A welder guides a robot by a handle between its wrist and the torch bracket. This core carries the load inside the handle's plastic shell. z = 0 is the wrist's tool face, x points to the keys.
- Wrist: Ø31.5 recess 5 mm deep; four M6 threads on Ø50 at 45°, 9 mm deep; Ø6 dowel hole on Ø50 at 0°.
- Bracket at z = 127: Ø31.5 recess 4 mm deep, four M6 clearance holes on Ø50 at 0°, a Ø4 dowel at radius 27 and 20°.
- Key board: underside at x = 17, on 5 mm M2.5 pillars at z = 54, 85.5 and 111.
- Shell: rests on Ø63 at z = 4 and 122; its two M3 screws enter at x = −13, z = 70 and 100. Inside it narrows to Ø49 at z = 28.
- Load: 150 N sideways, along y, at x = 134 and z = 471.
- 1,000 a year.

Two bolted faces must be joined through a narrow waist that also holds a key board. The answer is a spool: Ø63 discs, 8 and 10 mm thick, on a Ø29 stem with a 14 mm bore. It is turned from 6061-T6 bar, so the spigots at both ends are true to each other, and the flats and holes are milled afterwards.

The knock bends the stem most at the wrist end: 150 × 463 = 69,500 N·mm over 2,264 mm³ is 31 MPa. It also twists the stem: 150 × 134 = 20,100 N·mm over 4,529 mm³ is 4 MPa of shear, and the two together come to 32 MPa. A thicker stem isn't needed, and would push the keys outward.

The wrist's M6 screws lie deep inside the spool. Four 10.5 mm holes in the outer disc let their heads and the driver through, and the bracket's M6 threads sit between these holes, turned by 45°.

Small flats at x = 12 seat the pillars, and two more at x = −13 take the shell's bosses.

CAD program (FreeCAD, mm):

```python
"""Handle core."""

import math

import FreeCAD as App
import Part
from FreeCAD import Vector

LEAD = 0.5  # lead-in chamfer
PILOT_PLAY = 0.04
DOWEL_PRESS = 0.02
CLEAR = {2.5: 2.9, 3: 3.4, 4: 4.5, 5: 5.5, 6: 6.6, 8: 9}
DOWEL_D, DOWEL = 4, 10
SMALL_M = 2.5
ISO_PCD = 50
ISO_D = 63
ISO_RECESS_D = 31.5
ISO_DOWEL = 6
HANDLE = 127
CORE_SCREWS = [(0, 70), (0, 100)]
CORE_D, CORE_BORE, CORE_TOP, CORE_FOOT, CORE_SPIGOT, CORE_FLAT = 29, 14, 8, 10, 3, 13
KEY_BOARD_SCREWS = (54, 85.5, 111)
KEY_FLAT = 12
PLATE_DOWEL = (27, 20)

X, Z = Vector(1, 0, 0), Vector(0, 0, 1)


def polar(r, angle):
    return r * math.cos(math.radians(angle)), r * math.sin(math.radians(angle))


def circle(d, count, first=0):
    """Places on a pitch circle."""
    return [polar(d / 2, first + 360 * k / count) for k in range(count)]


def corners(profile):
    """A profile's corners as (diameter, z). A third number in a corner chamfers it."""
    points = []
    for before, (d, z, *bevel), after in zip(profile[-1:] + profile, profile, profile[1:] + profile):
        if not bevel:
            points.append((d, z))
        for other in (before, after) if bevel else ():
            share = bevel[0] / math.hypot((other[0] - d) / 2, other[1] - z)
            points.append((d + (other[0] - d) * share, z + (other[1] - z) * share))
    return points


def turned(profile):
    """A round piece: its half section revolved."""
    points = [Vector(d / 2, 0, z) for d, z in corners(profile)]
    face = Part.Face(Part.makePolygon(points + points[:1]))
    return face.revolve(Vector(0, 0, 0), Z, 360)


def drill(places, direction, d, depth):
    """Cylinders that cut a group of holes."""
    return [Part.makeCylinder(d / 2, depth, Vector(*place), direction) for place in places]


def reamed(d, depth):
    """Cuts a blind dowel hole down from the origin."""
    core = d - 0.2
    return turned([(0, 0), (d, 0), (d, -depth), (core, -depth), (core, -depth - 0.6), (0, -depth - 0.6 - 0.18 * core)])


def handle_core_profile():
    spigot_d, end = ISO_RECESS_D - PILOT_PLAY, HANDLE + CORE_SPIGOT
    return [(CORE_BORE, -CORE_SPIGOT), (spigot_d, -CORE_SPIGOT, LEAD), (spigot_d, 0), (ISO_D, 0, LEAD), (ISO_D, CORE_TOP), (CORE_D, CORE_TOP), (CORE_D, HANDLE - CORE_FOOT),
            (ISO_D, HANDLE - CORE_FOOT), (ISO_D, HANDLE, LEAD), (spigot_d, HANDLE), (spigot_d, end, LEAD), (CORE_BORE, end)]


def handle_core_holes():
    holes = []
    # tool screws
    holes += drill([(x, y, 0) for x, y in circle(ISO_PCD, 4, 45)], Z, CLEAR[6], CORE_TOP)
    # tool dowel
    holes += drill([(ISO_PCD / 2, 0, 0)], Z, ISO_DOWEL - DOWEL_PRESS, CORE_TOP)
    # ways for screws and driver
    holes += drill([(x, y, HANDLE) for x, y in circle(ISO_PCD, 4, 45)], -Z, 10.5, CORE_FOOT)
    # plate screws
    holes += drill([(x, y, HANDLE) for x, y in circle(ISO_PCD, 4)], -Z, 6, CORE_FOOT)
    # plate dowel
    holes.append(reamed(DOWEL_D - DOWEL_PRESS, DOWEL / 2).translated(Vector(*polar(*PLATE_DOWEL), HANDLE)))
    # pillar seats
    places = [(KEY_FLAT, 0, z) for z in KEY_BOARD_SCREWS]
    holes += drill(places, X, 8, CORE_D / 2)
    # pillars
    holes += drill(places, -X, SMALL_M, KEY_FLAT - CORE_BORE / 2 + 0.5)
    # shell seats
    places = [(-CORE_FLAT, y, z) for y, z in CORE_SCREWS]
    holes += drill(places, -X, 10, CORE_D / 2)
    # shell screws
    holes += drill(places, X, 3, CORE_FLAT - CORE_BORE / 2 + 0.5)
    return holes


result = turned(handle_core_profile()).cut(handle_core_holes())
Part.show(result)
```
